Needed: a holder for the removable cell under a toy quadcopter, used by children without tools.

Datum: craft centre on the frame's underside, which is also the roof over the cell; +x is the rear.

- Cell: a soft pouch, 25 x 8.5 and nominally 42 long, but 41 to 43.5 in practice. It may swell by a tenth in thickness. Its leads leave at the rear, where it also goes in.
- A foam pad, 4 thick, 10 wide and 6 high, is available to take up length.
- Frame: 44.2 square. Bosses for 1.4 mm screws stand at (-9.5, 15.6) and (9.5, -15.6); their 3.2 mm ends reach 0.8 below datum.
- A frame stop at about (21.5, 17.8), which reaches 3.5 below datum, can limit a moving part.
- A thumb may push the cell forward with 30 N.
- The cell must stay in during hard landings.
- 50,000 a year.

The cell slides into a tray, 25.8 wide and 9.5 high under the frame, so a swollen pouch still comes out. Between front stop and catch there are 44.8 mm, and the pad fills what the cell leaves.

One side wall does the catching. A slit in the floor frees its rear part as a tongue 2.1 thick, with a 2.6 barb that closes behind the cell. The barb sits 26.5 from the root, so clearing it strains the plastic by 1.5 x 2.1 x 2.6 / 26.5² = 1.2 %, which suits ABS. A finger tab opens it, and the frame's stop limits the travel.

The thumb's push lands on the front stop. A curb 4 high runs round the front and ties that stop to both side walls. The floor is cut down to ledges and straps, 0.9 thick, for weight. Two screw towers take the ends of the frame's bosses, which locate the holder. It is one injection moulding without slides.

The model, in CadQuery:

```python
"""Battery holder. A tray that is open to the rear. The rear of its +y wall springs aside, and its barb closes behind the cell.

Origin on the craft's centre, under the tray's floor: the frame's underside, the brief's datum, is at z = 10.4.
Constants that end in _Z are heights over the ground."""

import math
import cadquery as cq

WALL = 0.9                            # ABS mouldings
DRAFT = 0.6
ARM = 3
ARM_Z = 44.5
FRAME_ROOF = 1.2                      # over the arms
FRAME_Z = ARM_Z + ARM / 2 + FRAME_ROOF      # where the hull lies on the centre frame
SEAT_LEAD_IN = 0.2
SPIGOT_PLAY = 0.1
FRAME_DEPTH = 5.5
BOSS_D = 3.2
BEAM_SPAN = 42
BEAM = 1.1
BAY_MOUTH = 1.4
CELL = (42, 25, 8.5)
BAY_WIDTH, BAY_HEIGHT = 25.8, 9.5                  # room for a cell that has swollen by a tenth
PAD, PAD_SQUEEZE = (4, 10, 6), 1.2                 # foam at the front stop takes up cells 41 to 43.5 long
HOLDER_FRONT, HOLDER_STRAP, HOLDER_LEDGE, HOLDER_CURB, HOLDER_FLARE = (14, 7.5), 3.2, 3, 4, (2, 1.2)
HOLDER_SCREWS, TOWER_D, TOWER_PILOT, TOWER_FLOOR = [(-9.5, 15.6), (9.5, -15.6)], 5, 0.8, 1.2
TONGUE, TONGUE_ROOT, TONGUE_HEIGHT, TONGUE_SLIT = 2.1, -5.5, 9.2, 1      # the rear of one wall is the sprung catch
CATCH, CATCH_UNDERCUT, CATCH_LAND, CATCH_RAMP, CATCH_TAB = 2.6, 0.2, 0.7, 4.2, 7
FRAME_SCREW = (1.4, 5, 2.7, 1.15)
SCREW_PLAY = 0.2
CELL_Z = FRAME_Z - FRAME_DEPTH - BAY_HEIGHT
HOLDER_Z = CELL_Z - WALL
TOWER_SEAT_Z = FRAME_Z - FRAME_DEPTH - TOWER_PILOT - TOWER_FLOOR
STOP_X = -CELL[0] / 2 - PAD[0] + PAD_SQUEEZE       # face of the bay's front stop


def lean(height, angle=DRAFT):
    """How far a drafted wall moves in over its height."""
    return height * math.tan(math.radians(angle))


def drafted(points, height):
    """A moulded wall on a closed outline, drafted from the ground plane up."""
    return cq.Workplane("XY").polyline(points).close().extrude(height, taper=DRAFT)


end, side, top, rear = CELL[0] / 2, BAY_WIDTH / 2, WALL + BAY_HEIGHT, BEAM_SPAN / 2 + BEAM
wall = WALL + 2 * lean(top)
front, outer, tower = STOP_X - wall, side + wall, abs(HOLDER_SCREWS[0][0])

# Floor: two ledges and three straps; a slit frees the tongue
slit, notch = side - TONGUE_SLIT, end - TONGUE_SLIT
holder = (
    cq.Workplane("XY")
    .polyline([(front, -outer), (rear, -outer), (rear, slit - CATCH), (notch, slit - CATCH), (notch, slit), (TONGUE_ROOT, slit),
               (TONGUE_ROOT, outer), (front, outer)])
    .close()
    .extrude(WALL)
)
for start, stop in ((front + HOLDER_STRAP, TONGUE_ROOT - HOLDER_STRAP), (TONGUE_ROOT, notch - HOLDER_STRAP)):
    window = (
        cq.Workplane("XY")
        .center((start + stop) / 2, -TONGUE_SLIT / 2)
        .rect(stop - start, BAY_WIDTH - TONGUE_SLIT - 2 * HOLDER_LEDGE)
        .extrude(WALL)
        .edges("|Z")
        .fillet(2)
    )
    holder = holder.cut(window)
holder = holder.cut(
    cq.Workplane("XZ")
    .polyline([(rear - BAY_MOUTH, WALL), (rear, WALL - 0.4), (rear, WALL)])
    .close()
    .extrude(side, both=True)
)

# Walls: a curb with a flared mouth, and two that rise to the frame's ring beam; the front stop
mouth = [(rear, -side), (rear + HOLDER_FLARE[0], -side - HOLDER_FLARE[1])]
for start, height in ((front, HOLDER_CURB), (tower, top)):
    holder = holder.union(
        drafted([(start, -side), (start, -outer), *[(x - 0.3, y - wall) for x, y in mouth], *mouth[::-1]], height)
    )
for corner, size, height in (((-rear, side), (rear - tower, wall), top), ((front, -HOLDER_FRONT[0] / 2), (wall, HOLDER_FRONT[0]), HOLDER_FRONT[1])):
    holder = holder.union(
        cq.Workplane("XY").center(*corner).rect(*size, centered=False).extrude(height, taper=DRAFT)
    )

# The curb runs on round the front, and ties the stop to both side walls
holder = holder.union(
    drafted([(front, -outer), (STOP_X, -outer), (STOP_X, side), (-tower, side), (-tower, outer), (front, outer)], HOLDER_CURB)
)

# Tongue with its undercut barb, ramp and finger tab
tip, back, tab = side - CATCH, side + TONGUE, end + CATCH_TAB
holder = holder.union(
    drafted([(-tower, side), (end + CATCH_UNDERCUT, side), (end, tip), (end + CATCH_LAND, tip), (end + CATCH_LAND + CATCH_RAMP, side),
             (tab, side + HOLDER_FLARE[1]), (tab, side + HOLDER_FLARE[1] + wall), (end + CATCH_RAMP, back), (-tower, back)],
            TONGUE_HEIGHT)
)

# Screw towers, whose tops take the ends of the frame's bosses
depth = TOWER_SEAT_Z - HOLDER_Z
well_r = TOWER_D / 2 - WALL
screw_r = (FRAME_SCREW[0] + SCREW_PLAY) / 2
seat_r = (BOSS_D + SPIGOT_PLAY) / 2
post = (
    cq.Workplane("XZ")
    .polyline([(0, 0), (TOWER_D / 2 + lean(top), 0), (TOWER_D / 2, top), (0, top)])
    .close()
    .revolve(360, (0, 0), (0, 1))
)
bore = (
    cq.Workplane("XZ")
    .polyline([(0, 0), (well_r + lean(depth), 0), (well_r, depth), (screw_r, depth), (screw_r, top - TOWER_PILOT),
               (seat_r - SEAT_LEAD_IN, top - TOWER_PILOT), (seat_r, top), (0, top)])
    .close()
    .revolve(360, (0, 0), (0, 1))
)
for x, y in HOLDER_SCREWS:
    holder = holder.union(post.translate((x, y, 0))).cut(bore.translate((x, y, 0)))

result = holder
```
